- Amber indicator lamp wrapped round the front left corner of a toy car's body. It is only for looks and is not lit.
- Datum: floor under the car's middle; x forward, y left, z up; mm.
- Body plan at z 113: front at x 72.7, half width 30.2. At z 120.5: 72.0 and 29.3. The skin between is smooth, the front bowed by 4 and the corner rounded by about 11.
- The lamp is centred on z 117.2 and runs from about x 58.5, y 29 to x 68.8, y 22.
- The body has a 2.0 hole along y at x 64.4, z 117.2, through its 1.3 wall; the space behind is free. The lamp is cemented into it.
- Knocks in play; 100,000 a year.

An unlit lamp has to catch the light by itself, so it is injection moulded in amber polystyrene and stands proud of the body as a rounded bulge, about 1.1 mm high.

The bulge follows the corner through five stations. It grows to 5 mm in height near the middle and narrows toward both ends. Its back is cut to the body's own skin, so it lies close all round and needs no recess in the shell.

One peg, 1.9 mm thick, runs inward along y to y 21.8, well through the wall. The curved back keeps the lamp from turning on that single peg.

The mould opens along the peg. Because the rim bends round the corner, the parting line steps along with it. The gate stands on the peg and disappears into the body.

The model, in build123d:

```python
"""Indicator left."""

from functools import cache
from math import atan2, radians, sin, tan
from build123d import *

PLAY = 0.1
LOWER_ROWS = ((99, -65, 73, 30.4, 1.4, 3, 4, 7, 11), (113, -64.5, 72.7, 30.2, 1.4, 3, 4, 7, 11), (120.5, -63.8, 72.3, 29.8, 1.5, 3, 4, 7, 11),
              (123, -61, 70.8, 27, 1.8, 3, 4, 7, 10), (124.6, -54, 65, 21, 2, 3, 3.5, 7, 9), (126.4, -40, 44, 10, 1.5, 2, 2, 5, 5))
CABIN_ROWS = ((117, -63.4, 39.5, 29.3, 1.3, 3, 5.5, 8, 3.6), (126, -62.2, 36, 28.7, 1.7, 3, 5.5, 8, 3.6), (139.8, -58.3, 30.2, 25, 2.4, 3, 5, 7, 3.6),
              (142.2, -54, 28, 23.8, 2.4, 2.6, 5, 6, 3.6), (144.2, -38, 15, 20.5, 2.2, 2, 4, 6, 4), (145, -22, -1, 9, 1, 1, 1.5, 4, 4))
LAMPS = {"indicator": (117.2, ((58.5, 29), (61.5, 28), (64.5, 26.5), (67, 24.3), (68.8, 22.2)), (1.7, 2.2, 2.5, 2.5, 2), 0.8),
         "tail lamp": (120, ((-54, 28.6), (-56, 27.8), (-58.2, 26.4), (-60, 24.5), (-61.2, 22.4)), (1, 2.7, 3.3, 3.3, 2.4), 0.85)}  # z, stations, half heights, bulge
LAMP_PEG_D = 2
LAMP_PEG_END = 21.8


def rod(start, end, d, draft=0):
    """A round boss, pin or hole that narrows from start to end by draft."""
    way = Vector(end) - Vector(start)
    plane = Plane(start, z_dir=way)
    if draft:
        return Solid.make_cone(d / 2, d / 2 - way.length * tan(radians(draft)), way.length, plane)
    return Solid.make_cylinder(d / 2, way.length, plane)


def cross(at, ys, d, draft=0):
    """A round feature along y through the point (x, z)."""
    return rod((at[0], ys[0], at[1]), (at[0], ys[1], at[1]), d, draft)


def flowing(rings):
    """A smooth loft guided by rings. A ring lists points on its outline, and between them the corners that its curves bend toward."""
    rings = [[Vector(p) for p in [*ring, ring[0]]] for ring in rings]
    joints = [rings[0], *[[(p + q) / 2 for p, q in zip(a, b)] for a, b in zip(rings[1:-2], rings[2:-1])], rings[-1]]
    bands = list(zip(joints, rings[1:-1], joints[1:])) or [rings]
    spans = range(0, len(rings[0]) - 1, 2)
    faces = [Face.make_bezier_surface([ring[k:k + 3] for ring in band]) for band in bands for k in spans]
    caps = [Face(Wire([Edge.make_bezier(*ring[k:k + 3]) for k in spans])) for ring in (rings[0], rings[-1])]
    return Solid(Shell(faces + caps))


def oval(plane, a, b):
    """A ring of half sizes a and b."""
    return [plane.from_local_coords((a * i, b * j, 0)) for i, j in ((1, 0), (1, 1), (0, 1), (-1, 1), (-1, 0), (-1, -1), (0, -1), (1, -1))]


def panels(start, guide, end, count):
    """One curve of a ring as count shorter ones."""
    point = lambda u, v: start * ((1 - u) * (1 - v)) + guide * (u + v - 2 * u * v) + end * (u * v)
    return [point(k / count, (k + j) / count) for k in range(count) for j in (0, 1)]


def plan(row, t=0, z=0):
    """The ring of the body's outline at one height: four bowed sides and four round corners, t inside the skin."""
    _, rear, front, half, bow, rear_bow, front_bow, rear_r, front_r = row
    rear, front, half = rear + t, front - t, half - t
    a, b, y = rear + rear_bow, front - front_bow, half - bow
    rear_r, front_r = max(rear_r - 0.8 * t, 1), max(front_r - 0.8 * t, 1)
    guide = lambda crown, corner, f: Vector(corner) + (Vector(crown) - Vector(corner)) * 2 / (1 + f)
    nose, tail = guide((front, 0, z), (b, 0, z), front_r / y), guide((rear, 0, z), (a, 0, z), rear_r / y)
    flank = guide(((a + b) / 2, half, z), ((a + b) / 2, y, z), (rear_r + front_r) / (b - a))
    left = []
    for corner, r, before, after in ((Vector(b, y, z), front_r, nose, flank), (Vector(a, y, z), rear_r, flank, tail)):
        left += [corner + (before - corner).normalized() * r, corner, corner + (after - corner).normalized() * r, after]
    ring = [*left, *[Vector(p.X, -p.Y, z) for p in left[-2::-1]], nose, left[0]]
    return [p for k, count in enumerate((1, 6, 1, 3, 1, 6, 1, 3)) for p in panels(*ring[2 * k:2 * k + 3], count)]


@cache
def skin(rows, t=0):
    """The solid guided by plan rows, or with a wall t the room in it, which runs out below."""
    rings = []
    for k, row in enumerate(rows):
        a, b = rows[max(k - 1, 0)], rows[min(k + 1, len(rows) - 1)]
        flat = sin(atan2(a[3] - b[3], b[0] - a[0])) if k else 1
        rings.append(plan(row, t, row[0] - t * flat))
    return flowing(rings)


@cache
def lamp_stations(name):
    """Points just under the skin at the body's corner that a lamp follows, each with the way along it."""
    z, stations = LAMPS[name][:2]
    ring = plan(LOWER_ROWS[2], 0.4, z)
    line = Wire([Edge.make_bezier(*[*ring, ring[0]][k:k + 3]) for k in range(0, len(ring), 2)])
    points = [line.closest_points(Vector(x, y, z))[0] for x, y in stations]
    return [(p, line.tangent_at(line.param_at_point(p))) for p in points]


def lamp_peg(name):
    at = lamp_stations(name)[2][0]
    return (at.X, at.Z), at.Y


@cache
def lens(name):
    """A lamp's bulge round the left corner of the body."""
    z, _, heights, bulge = LAMPS[name]
    return flowing([oval(Plane(at, x_dir=(0, 0, 1), z_dir=way), h, h * bulge) for (at, way), h in zip(lamp_stations(name), heights)])


name = "indicator"
side = 1

at, y = lamp_peg(name)
with BuildPart() as lamp:
    add([lens(name), cross(at, (y - 0.4, LAMP_PEG_END), LAMP_PEG_D - PLAY - 0.01)])
    add([skin(rows) - cross(at, (y + 5, LAMP_PEG_END - 1), LAMP_PEG_D - PLAY) for rows in (LOWER_ROWS, CABIN_ROWS)], mode=Mode.SUBTRACT)

result = lamp.part if side > 0 else lamp.part.mirror(Plane.XZ)
```
